Each clockwise rotor of a drone sits on a removable arm, and this piece is the arm's inner end. From the joint face, outward positive, a fixed socket has a 34 H7 bore 36.5 mm deep; a 3 mm key pin at -28 stands into it on the left, seen looking outward, to 15 mm from the axis. A captive nut joins the two: its thread clears 43 mm, and its 39.4 mm lip presses outward-facing metal at +3.5 mm. The arm's 35 x 1.5 mm tube starts at +5 mm and is drilled for a 2 mm pin from below at +25. A 29 x 14 mm electrical plug must end at -36 mm, clocked by a 2 mm pin from below at -26. The rotor lifts with up to 118 N, 500 mm out, in rain. Annual quantity: 240.

The joint sees 118 x 0.5 = 59 N m, must come apart often and must stay dry. Nearly every surface is round, so it is turned from 7075-T6, slotted, tumbled and anodised.

A 33.96 mm pilot, 36 mm long, carries the bending when the nut's clamping is used up. An O-ring groove of 31.6 mm seals it at -18 to -16, inboard of which lies the key slot. Even with all 59 N m at the groove the stress is only 35 MPa.

A flange 43 mm across and 3.5 mm thick passes the nut's thread and takes its lip. Behind it a 39 mm sleeve reaches to +50 mm and takes the tube in a 35.3 mm bonded bore; the nut slides over it.

The slot in the nose is 3.1 mm wide and 10 mm long. It is cut at the side, so the arm enters upright only where the key stands there too. A 29.1 mm seat holds the plug, and 2.1 mm holes take the pins for plug and tube.

The part in CadQuery (millimetres):

```python
"""Arm spigot CW."""

import cadquery as cq

GLUE = 0.3  # on a bonded diameter
TUBE_D = 35
SLEEVE_D = 39
PILOT_D, PILOT_PLAY, PILOT_LEN = 34, 0.04, 36  # H7/f7
FLANGE_D, FLANGE_T, SPIGOT_END, SPIGOT_STOP, SPIGOT_BORE = 43, 3.5, 50, 5, 26
CONTACT_D = 29
CONTACT_L = 14
GROOVE_D, GROOVE_W, GROOVE_Z = 31.6, 2, -18  # O-ring 31 x 1.5, which runs in plain bore only, short of the key
KEYWAY_W = 3.1
KEYWAY_L = 10
KEY_TURNS = {1: 0, -1: 90}  # from the top, by the rotor's hand, so that no arm goes upright into a stub of the other hand
LOCK_HOLE = 2.1
LOCK_IN = 20
PLUG_KEY_Z = -26

BOND_D = TUBE_D + GLUE
SEAT_D = CONTACT_D + 0.1
SPIGOT_D = PILOT_D - PILOT_PLAY
SPIGOT_PROFILE = [(SEAT_D / 2, -PILOT_LEN), (SPIGOT_D / 2 - 0.6, -PILOT_LEN), (SPIGOT_D / 2, 1 - PILOT_LEN), (SPIGOT_D / 2, GROOVE_Z), (GROOVE_D / 2, GROOVE_Z), (GROOVE_D / 2, GROOVE_Z + GROOVE_W),
                  (SPIGOT_D / 2, GROOVE_Z + GROOVE_W), (SPIGOT_D / 2, 0), (FLANGE_D / 2, 0), (FLANGE_D / 2, FLANGE_T), (SLEEVE_D / 2, FLANGE_T), (SLEEVE_D / 2, SPIGOT_END - 8), (SLEEVE_D / 2 - 0.8, SPIGOT_END),
                  (BOND_D / 2 + 0.3, SPIGOT_END), (BOND_D / 2, SPIGOT_END - 0.3), (BOND_D / 2, SPIGOT_STOP), (SPIGOT_BORE / 2, SPIGOT_STOP), (SPIGOT_BORE / 2, CONTACT_L - PILOT_LEN), (SEAT_D / 2, CONTACT_L - PILOT_LEN)]

hand = -1

keyway = (
    cq.Workplane("XY", origin=(0, 0, -PILOT_LEN))
    .transformed(rotate=(0, 0, KEY_TURNS[hand]))
    .rect(KEYWAY_W, PILOT_D, centered=(True, False))
    .extrude(KEYWAY_L)
)

lock_holes = (
    cq.Workplane("XZ", origin=(0, -SLEEVE_D / 2 - 1, 0))
    .pushPoints([(0, SPIGOT_STOP + LOCK_IN), (0, PLUG_KEY_Z)])
    .circle(LOCK_HOLE / 2)
    .extrude(-8)
)

spigot = (
    cq.Workplane("XZ")
    .polyline(SPIGOT_PROFILE)
    .close()
    .revolve(360, (0, 0, 0), (0, 1, 0))
    .cut(keyway)
    .cut(lock_holes)
)

result = spigot
```
